Shop air pushes this piston, which drives a steel plunger down into oil. Datum: the plunger's shoulder, z up.
- Barrel bore 100 mm, with a 4 mm high seal (100 x 92) and a 4 mm wear band (100 x 97).
- Plunger: 19.95 mm shoulder, 14 mm stud above it; the nut's washer and a rubber buffer of 50 mm both sit at z 12.
- Cover: its stop ring, 91 to 99 mm across, meets the rim at z 7.5. Inside that ring the room is 91 mm.
- At the bottom of the stroke a steel boss 44 mm across reaches z 0. Round it, nine screw heads of 10 mm on an 83 mm circle reach z -0.5.
- 0.8 MPa from either side, 6.3 kN; about 0.3 m/s. 4,000 a year.

Aluminium keeps the moving mass down, and 6061-T6 bears the load easily: 6,283 N on the plunger's shoulder, 136 mm² inside the bore's chamfer, is 46 MPa. Outside, grooves and bore are turned in one chucking, so the seal runs true to the stud.

The screw heads reach a radius of 46.5 mm. A recess 94 mm wide and 6 mm deep in the underside drops over them with 0.5 mm to spare. Without it the piston would stop 6 mm earlier.

The rim is 99.4 mm across and 13.5 mm high, with two 4.2 mm grooves, band below and seal above. Only the band and the seal touch the barrel. Between recess and band groove 1.5 mm of wall is left. The hub narrows from 88 to 80 mm to enter the cover.

The model, in CadQuery:

```python
"""Air piston; z from the rim's underside, 6 mm below the plunger's shoulder."""

import cadquery as cq

AIR_BORE = 100
PISTON_H = 13.5
PISTON_D = 99.4
HUB_D = 80
HUB_H = 18
STUD_D = 14
PISTON_GROOVES = [(97, 1.3, 4.2), (92, 7.6, 4.2)]  # wear band, seal
PISTON_RECESS, RECESS_H = 94, 6  # room for the oil cylinder's screws


def turned(*points):
    """A solid of revolution about z through (diameter, z) points."""
    return (
        cq.Workplane("XZ")
        .polyline([(d / 2, z) for d, z in points])
        .close()
        .revolve(360, (0, 0), (0, 1))
    )


def ring(d1, z, width, d2):
    return turned((d1, z), (d2, z), (d2, z + width), (d1, z + width))


PISTON = [(PISTON_D - 0.8, 0), (PISTON_D, 0.4), (PISTON_D, PISTON_H - 0.4), (PISTON_D - 0.8, PISTON_H), (HUB_D + 8, PISTON_H), (HUB_D, HUB_H)]
PISTON_BORE = [(PISTON_RECESS, 0), (PISTON_RECESS, RECESS_H), (STUD_D + 1, RECESS_H), (STUD_D, RECESS_H + 1), (STUD_D, HUB_H)]

piston = turned(*PISTON, *PISTON_BORE[::-1])
for groove in PISTON_GROOVES:
    piston = piston.cut(ring(*groove, AIR_BORE))

result = piston
```
